This lever reopens a pair of folding scissors. Each tool has two, so 400,000 a year.

Origin: midway between the handle posts, x toward the tips, scissors closed. The lever turns 17.8° on a 2.9 mm post at (0, 5), in a layer 1.5 mm thick. It has to push the opposite blade in a notch with corners near (9.9, 5.5), (12.3, 3.2), (10.5, 1.4) and (8.5, 2.1). It also ends the cut by landing on that blade's shank, whose edge is at about y = 0.3 under x = 4.2.

Its own blade's tang lies against its lower face and has a slot 2.1 mm wide, 5.6 mm from the post, which lets a follower swing from 4° to 21.8° below x. The lever must follow that tang when the handle folds.

In use a flat bar spring lies below the post, and rises at 10° to x away from the tips. Unbent, it would pass 1.8 mm from the post's centre. It should be lifted about 0.7 mm with the scissors open and 1.3 mm closed, where it presses with 54 N. Unfolding the handle peaks at 76 N. The joint is oiled.

Everything happens in one 1.5 mm layer, so the lever is a flat blanking in 420 stainless, hardened to 52 HRC against wear.

An R1.3 heel behind the post rides on the spring. Closed, it reaches 3.1 mm from the post's centre toward the spring, which gives the 1.3 mm of lift. The nose ends in an R0.75 round that can roll in the notch. Between them, a rounded belly lands on the other blade's shank and stops the cut.

The link to the tang is a 1.8 mm peg, half-sheared 0.8 mm out of the lower face. That is just over half the thickness, so it stays joined to the plate and needs no separate pin.

A sheared edge is too rough and too tapered for the sliding cam. The blank therefore keeps stock round the heel, and a broach cuts the whole cam smooth and square before hardening.

The model, in FreeCAD:

```python
"""Rocker."""

import math

import FreeCAD as App
import Part
from FreeCAD import Vector

BLADE_T = 1.5  # scissor blades, rockers and their springs
PIVOT_Y = 5.0
SHORT_PIVOT = (0, PIVOT_Y)
PIVOT_D = 3.0
TANG_R = 1.1
PEG_D = 1.8
PEG_H = 0.8
PEG_ARM = 5.6
PEG_ANGLE = 4


def polar(radius, angle, about):
    a = math.radians(angle)
    return (about[0] + radius * math.cos(a), about[1] + radius * math.sin(a))


ROCKER_HEEL = [(-2.6, 8.0, TANG_R), (-3.7, 5.0, 4), (-3.05, 2.05, 1.3)]  # broached smooth; it meets its spring well off the pivot, where friction can't lock it
ROCKER_BELLY = [(3.0, 3.1, 0.8), (3.45, -0.33, 1.0), (8.0, 2.5, 2)]  # lands on the other blade's shank, and stops the cut
ROCKER_NOSE = [(9.0, 2.7, 0.5), (10.2, 0.95, 0.75), (11.7, 3.4, 0.7), (8.9, 5.0, 4)]  # lies in the notch of the other blade
ROCKER_BACK = (7.1, 6.6, 2)
ROCKER = [*ROCKER_HEEL, *ROCKER_BELLY, *ROCKER_NOSE, ROCKER_BACK]
PEG = polar(PEG_ARM, -PEG_ANGLE, SHORT_PIVOT)


def profile(corners, thickness):
    """A plate with rounded corners."""
    points = [Vector(x, y, 0) for x, y, r in corners]
    outline = Part.makePolygon(points + points[:1])
    plate = Part.Face(outline).extrude(Vector(0, 0, thickness))
    for x, y, r in corners:
        middle = Vector(x, y, thickness / 2)
        edge = min(plate.Edges, key=lambda e: e.CenterOfMass.distanceToPoint(middle))
        plate = plate.makeFillet(r, [edge])
    return plate


piece = profile(ROCKER, BLADE_T)
piece = piece.cut(Part.makeCylinder(PIVOT_D / 2, BLADE_T, Vector(*SHORT_PIVOT, 0)))

# the peg is pressed out of the plate, and leaves a socket as deep as it is high
socket = Part.makeCylinder(PEG_D / 2, PEG_H, Vector(*PEG, BLADE_T - PEG_H))
peg = Part.makeCylinder(PEG_D / 2, PEG_H, Vector(*PEG, -PEG_H))

result = piece.cut(socket).fuse(peg)
Part.show(result)
```
